The middle housing of a milling spindle holds the water-cooled stator and carries water, air and oil-air past it. Datum: front face; angles about the axis.

- Slides in a 120 H6 iron headstock bore.
- Front and rear housings stand 245 mm apart, on 98 mm spigots 5 mm deep in front and 30 mm behind.
- Each is held by six M5 screws on a 108 mm circle, from 45° in front and 10° behind.
- Four lines run end to end on a 109 mm circle at 90°, 208°, 326° and 356°.
- A stator sleeve, 97.92 mm across, slides in from the rear to 5 mm. Its O-rings end at 14, 20, 202 and 209 mm.
- Water at 3 bar comes from the front at 28° into the sleeve's channel at 24.5 to 41.5 mm. It leaves the channel at 178.5 to 195.5 mm toward the rear at 50°.
- An M5 dog screw locates the sleeve at 9 mm, 298°.
- 600 a year.

Stainless steel 420 resists the water and grows nearly as the iron headstock does, so the h6 fit survives warming. The barrel is turned from tube, half from each end, gun-drilled, then honed and ground.

The 11 mm wall carries all the lines. A 5 mm drilling on the 109 mm circle leaves 3 mm of metal to the plain bore and 3 mm to the outside. Two more drillings stop at the water channels. There a 40 mm cutter, 6 mm wide, opens a window from the bore and leaves 5 mm of outer wall.

The sleeve's front O-rings have to pass these windows, whose edges would cut them. The bore therefore widens to 99.2 mm round each window, with 3 mm ramps on both sides. A 15° mouth at the rear squeezes the rings as they enter. The threads for the end screws are 11.5 mm deep in 14 mm holes.

The part in OpenSCAD (millimetres):

```openscad
// Barrel.

$fn = 96;
eps = 0.01;

M5 = 5;
M5_CORE = 4.2;
EDGE = 0.3;
BORE_EDGE = 0.5;
SEAL_LEAD = 1.6;  // a 15 degree mouth where an O-ring enters a bore
SEAL_LEAD_L = 3;
BARREL_D = 120;
BARREL_AT = 103;
RING_AT = 348;
WATER_IN = 208;
WATER_OUT = 50;
SEAL_AIR = 90;
BARREL_BORE = 98;
WALL_CIRCLE = 108;
SPIGOT_L = 5;
WAY_CIRCLE = 109;
WATER_D = 5;
WATER_BACK = WATER_IN - 180;
JACKET_KEY = 298;
JACKET_KEY_Z = 4;
WINDOW_D = 40;
WINDOW_W = 6;
WINDOW_OFFSET = 35;
WINDOWS = [[WATER_BACK, 30], [WATER_OUT, 184]];  // angle, z in the barrel
OIL_IN = 356;
OIL_OUT = 326;
BARREL_L = RING_AT - BARREL_AT;

function spaced(count, first = 0) = [for (k = [0 : count - 1]) first + 360 * k / count];

NOSE_SCREWS = spaced(6, 45);
HOUSING_SCREWS = spaced(6, 10);
LONG_WAYS = [WATER_IN, SEAL_AIR, OIL_IN, OIL_OUT];

wide = BARREL_BORE + 1.2;
ramp = 3;

module polar(circle, angle, z) {
    rotate([0, 0, angle]) translate([circle / 2, 0, z]) children();
}

// A hole from the origin along +z, open at its mouth
module hole(d, depth) {
    translate([0, 0, -eps]) cylinder(d = d, h = depth + eps);
}

module tapped_hole(depth, tapped) {
    hole(M5_CORE, depth);
    hole(M5, tapped);
}

module barrel_section() {
    polygon(concat(
        [[BARREL_BORE / 2 + BORE_EDGE, 0], [BARREL_BORE / 2, BORE_EDGE]],
        [for (window = WINDOWS, point = [  // reliefs let the O-rings pass the windows
            [BARREL_BORE / 2, window[1] - 1 - ramp],
            [wide / 2, window[1] - 1],
            [wide / 2, window[1] + WINDOW_W + 1],
            [BARREL_BORE / 2, window[1] + WINDOW_W + 1 + ramp]
        ]) point],
        [
            [BARREL_BORE / 2, BARREL_L - SEAL_LEAD_L],
            [(BARREL_BORE + SEAL_LEAD) / 2, BARREL_L],
            [BARREL_D / 2 - EDGE, BARREL_L],
            [BARREL_D / 2, BARREL_L - EDGE],
            [BARREL_D / 2, EDGE],
            [BARREL_D / 2 - EDGE, 0]
        ]
    ));
}

difference() {
    rotate_extrude($fn = 360) barrel_section();  // 120 h6 in the headstock

    // nose screw threads
    for (angle = NOSE_SCREWS)
        polar(WALL_CIRCLE, angle, 0) tapped_hole(14, 11.5);

    // housing screw threads
    for (angle = HOUSING_SCREWS)
        polar(WALL_CIRCLE, angle, BARREL_L) rotate([0, 180, 0]) tapped_hole(14, 11.5);

    // water, air and oil-air feeds, and the oil-air return
    for (angle = LONG_WAYS)
        polar(WAY_CIRCLE, angle, 0) hole(WATER_D, BARREL_L + 1);

    // water return
    polar(WAY_CIRCLE, WATER_BACK, 0) hole(WATER_D, WINDOWS[0][1] + WINDOW_W + 1);

    // water outlet
    polar(WAY_CIRCLE, WATER_OUT, BARREL_L) rotate([0, 180, 0])
        hole(WATER_D, BARREL_L + 1 - WINDOWS[1][1]);

    // jacket screw
    polar(BARREL_D, JACKET_KEY, SPIGOT_L + JACKET_KEY_Z) rotate([0, -90, 0])
        tapped_hole(15, 13);

    // to the jacket
    for (window = WINDOWS)
        polar(2 * WINDOW_OFFSET, window[0], window[1])
            cylinder(d = WINDOW_D, h = WINDOW_W, $fn = 192);
}
```
